When an aquarium chiller's valve is shut, this part covers the hose's bore and holds back fresh or sea water at up to 0.48 bar; it rides in a turning plug and slides round the seat by half a turn at each use. Measured from the valve's axis at the height of the bore's centre, the seat's radius is 8.96 mm, growing upwards by 0.6°, the bore is 12.4 mm wide, the plug has 0.15 mm of play all round, and its pocket has a floor of 7.5 mm radius, is 17 mm high and ends at a plane 3.5 mm beside the axis. The whole valve swivels on its port at an estimated 1.15 N m, and the knob, which also drags a stem O-ring, must turn more easily than that; 8,000 are needed a year.

Only a soft part can close the gap between plug and seat, and EPDM stands sea water and constant wetting. Its curved back and raised lip need a mould.

The back fills the pocket at 7.5 mm radius. The face lies at 8.6 mm, 0.36 mm short of the seat, so most of the pad never rubs. Only a lip round the bore touches. It rises to 9.45 mm, so the seat squeezes its 1.95 mm of rubber by 0.5 mm, or 25%, while the plug is centred. The lip can push the plug back by its 0.15 mm of play, which leaves 0.34 mm, or 17%. With a modulus of about 3 MPa, usual for such rubber, that still presses the lip on at some 0.5 MPa, ten times the water's 0.048 MPa.

The lip is 0.9 mm wide at the sides and 1.2 mm above and below. That is about 65 mm² of contact on the curved seat, where the full face would have some 350 mm². This is meant to keep the knob's friction below the valve's swivel friction; both torques are to be tested.

Inside, the lip measures 13.4 x 13.2 mm. It therefore clears the 12.4 mm bore by at least 0.4 mm and does not hang over its edge when shut.

The model, in build123d:

```python
"""Seal pad. Only a narrow lip round the nipple's way touches the seat, so that the knob turns more easily than the valve swivels.

The nipple's way is the hose's bore. The valve's axis is z, and z = 0 lies 22.5 mm below the bore's centre.
Drawn with the valve open: the pad lies toward +y, the bore toward -y.
"""

from build123d import *

UP = (Align.CENTER, Align.CENTER, Align.MIN)
NIPPLE_Z = 22.5
BODY_TOP = 44.5
WAY_D = 12.4
PAD_Y = 3.5


def upright(y):
    """The plane across the product at y: sketches are in x and z, and extrude toward the front."""
    return Plane.XZ.offset(-y)


def turned(*profile):
    with BuildPart() as body:
        with BuildSketch(Plane.XZ):
            Polygon(*profile, align=None)
        revolve(axis=Axis.Z)
    return body.part


NIPPLE = Plane((0, 0, NIPPLE_Z), (1, 0, 0), (0, -1, 0))


def pad_bed():
    with BuildPart() as bed:
        with Locations((0, 0, NIPPLE_Z)):
            add(turned((7.5, -8.5), (9.35, -8.7), (9.55, 8.7), (7.5, 8.5)))
        split(bisect_by=upright(PAD_Y), keep=Keep.BOTTOM)
    return bed.part


with BuildPart() as lip:
    with BuildSketch(NIPPLE):
        RectangleRounded(WAY_D + 2.8, WAY_D + 3.2, 5.5)
        RectangleRounded(WAY_D + 1, WAY_D + 0.8, 4.5, mode=Mode.SUBTRACT)
    extrude(amount=-12)
with BuildPart() as pad:
    Cylinder(8.6, BODY_TOP, align=UP)
    add(lip.part)
    add(pad_bed(), mode=Mode.INTERSECT)

result = pad.part
```
